Two of these stand under a serving pan, each holding a tealight up to 39 mm across and 16 mm high; that makes 60,000 a year. Taking the top of the flat steel strip that carries it as datum, the strip is 20 mm wide and 2.28 mm thick with a 4 mm hole under the cup's centre, the pan's underside is 55 mm up, and the next cup's centre is 118 mm away along the strip. It must centre the candle, catch spilt wax, let air reach the flame and let the user get a spent candle out from the rear, and it may be pressed down with 50 N during cleaning.

The bore is 40 mm, which leaves the largest tealight 0.5 mm a side. Stainless 304, 0.76 mm thick, stands the heat and scraping, and can be drawn; at 32 mm deep the cup takes two draws. The floor is flat for two spot welds to the strip, one on each side of its hole.

The wall rises 16 mm above a fresh candle and shelters the foot of the flame, while 22 mm stays open between the mouth and the pan for air. The mouth flares to 53.5 mm and ends in a level lip, which trims to a square edge.

A candle this deep can't be gripped from above, so a 19 mm hole in the wall lets a fingertip work it up by its side, which is to be tested. The hole's sill is 3.7 mm above the floor, but round the largest tealight only about 0.2 ml of wax fits below it. That holds a few drips; a bigger spill runs out at the rear, so the instructions must say to put the candles out and let the wax set before the stand is moved. The hole's top stops just where the flare's bend begins, so the hole is pierced through straight wall only. Piercing and trimming leave sharp edges on the hole and the lip, which could cut a finger. So before it is welded on, the cup is tumbled with abrasive stones until both are free of burrs and their edges, inside and out, are rounded to at least 0.2 mm. The program draws these edges square, and its note beside the lip's sizes calls for the rounding.

CAD program (CadQuery, mm):

```python
"""Candle cup. It is welded on with its finger hole to the rear."""

from math import cos, radians, tan
import cadquery as cq

cup_height = 32
cup_floor_r = 2.5
cup_bore, cup_t = 40, 0.76  # takes a standard tealight, 39 across at most
cup_flare, cup_flare_angle, cup_flare_r = 4.5, 40, 10
cup_lip, cup_lip_r = 1.5, 2  # a level lip leaves a square edge; this and the hole's are tumbled round to 0.2 or more, and drawn square
finger_d, finger_z, finger_turn = 19, 14, 45  # a hole to push the tealight up by; a few drips of wax stay under its sill


def cup_shell():
    r, slope = cup_bore / 2 + cup_t, tan(radians(cup_flare_angle))
    rim = r + cup_flare + cup_lip
    rise = cup_t / cos(radians(cup_flare_angle))  # upright thickness of the flare

    # corners of the outer and inner faces, from the floor up
    outer = [(r, 0), (r, cup_height - cup_flare * slope), (r + cup_flare, cup_height)]
    inner = [
        (r - cup_t, cup_t),
        (r - cup_t, cup_height - (cup_flare + cup_t) * slope + rise),
        (r + cup_flare - (rise - cup_t) / slope, cup_height + cup_t),
    ]
    points = [(0, 0), *outer, (rim, cup_height), (rim, cup_height + cup_t), *reversed(inner), (0, cup_t), (0, 0)]
    section = cq.Sketch().polygon(points)

    # the bends keep the sheet at one thickness
    outer_radii = [cup_floor_r, cup_flare_r, cup_lip_r]
    inner_radii = [cup_floor_r - cup_t, cup_flare_r + cup_t, cup_lip_r + cup_t]
    for (x, z), radius in zip(outer + inner, outer_radii + inner_radii):
        corner = cq.selectors.NearestToPointSelector((x, z, 0))
        section = section.vertices(corner).fillet(radius).reset()

    return cq.Workplane("XZ").placeSketch(section).revolve(360, (0, 0, 0), (0, 1, 0))


finger_hole = (
    cq.Workplane("YZ", origin=(cup_bore / 2, 0, finger_z))
    .circle(finger_d / 2)
    .extrude(cup_bore / 4, both=True)
    .rotate((0, 0, 0), (0, 0, 1), finger_turn)
)

result = cup_shell().cut(finger_hole)
```
